- Ties the end face of a small gimbal motor to a plastic housing made of two halves, which close over it.
- Datum: the motor's axis.
- Motor: 28 mm diameter, four M2 threads on a 10 mm square, 3.3 mm deep; some take M2 × 4 screws with 4 mm heads.
- In one of the three places, leads pass through the middle in a nylon bush made for a 7 mm hole.
- Housing: on each side a rib, 16.6 to 17.7 mm from the axis, with a slot 1.6 mm wide and 7 mm high. End webs, where fitted, stand 37.1 mm apart. When the slots are 7 mm high, the halves still stand 0.2 mm apart, so that their screws clamp what lies in the slots.
- Torque 0.03 N m at most; the camera must not rattle.
- Three in each product: 15,000 a year.

Nothing here needs a third dimension, so the plate is blanked and pierced from 1.5 mm sheet in one stroke of a compound die. Outline and holes then keep their places to each other, and 15,000 a year pays for the die. Aluminium 5052 is light and blanks cleanly.

Two ears, 37 mm over their ends and 7 mm high, fill the housing's slots with 0.05 mm play on each face and end. Over their height they have none: the housing's screws clamp the two halves on their upper and lower edges, and this keeps the camera from rattling. At about 17 mm from the axis, 0.03 N m puts only 0.9 N on each ear, so fit decides the thickness, not strength. It also leaves 2.5 mm of an M2 × 4 screw in the 3.3 mm thread.

Behind the ears the plate widens to a 12 mm bar, which ends 0.8 mm short of the ribs, and to a 22 mm hub, which carries the screw heads. The corners have 0.8 mm radii.

CAD program (build123d, mm):

```python
"""Motor plate. Screws to a gimbal motor; its ears lie in notched ribs of the two halves that close over it."""

import math
from build123d import *

GIMBAL_HOLES = [(x * 5, y * 5) for x in (1, -1) for y in (1, -1)]  # M2, 10 square
PLATE_T, PLATE_HUB_D, PLATE_BAR, PLATE_EARS, PLATE_HOLE = 1.5, 22, (31.6, 12), (37, 7), 7


def post(d, z0, z1, at=(0, 0), draft=0.0):
    """A round post or pin, d across at z0, that narrows toward z1 by its draft."""
    plane = Plane((*at, z0), x_dir=(1, 0, 0), z_dir=(0, 0, z1 - z0))
    if not draft:
        return Solid.make_cylinder(d / 2, abs(z1 - z0), plane)
    return Solid.make_cone(d / 2, d / 2 - abs(z1 - z0) * math.tan(math.radians(draft)), abs(z1 - z0), plane)


def plate_holes():
    return [((0, 0), PLATE_HOLE), *((p, 2.2) for p in GIMBAL_HOLES)]


with BuildPart() as plate:
    with BuildSketch() as plan:
        Circle(PLATE_HUB_D / 2)
        Rectangle(*PLATE_BAR)
        Rectangle(*PLATE_EARS)
        fillet(plan.vertices(), 0.8)
    extrude(amount=PLATE_T)
    add([post(d, 0, PLATE_T, p) for p, d in plate_holes()], mode=Mode.SUBTRACT)

result = plate.part
```
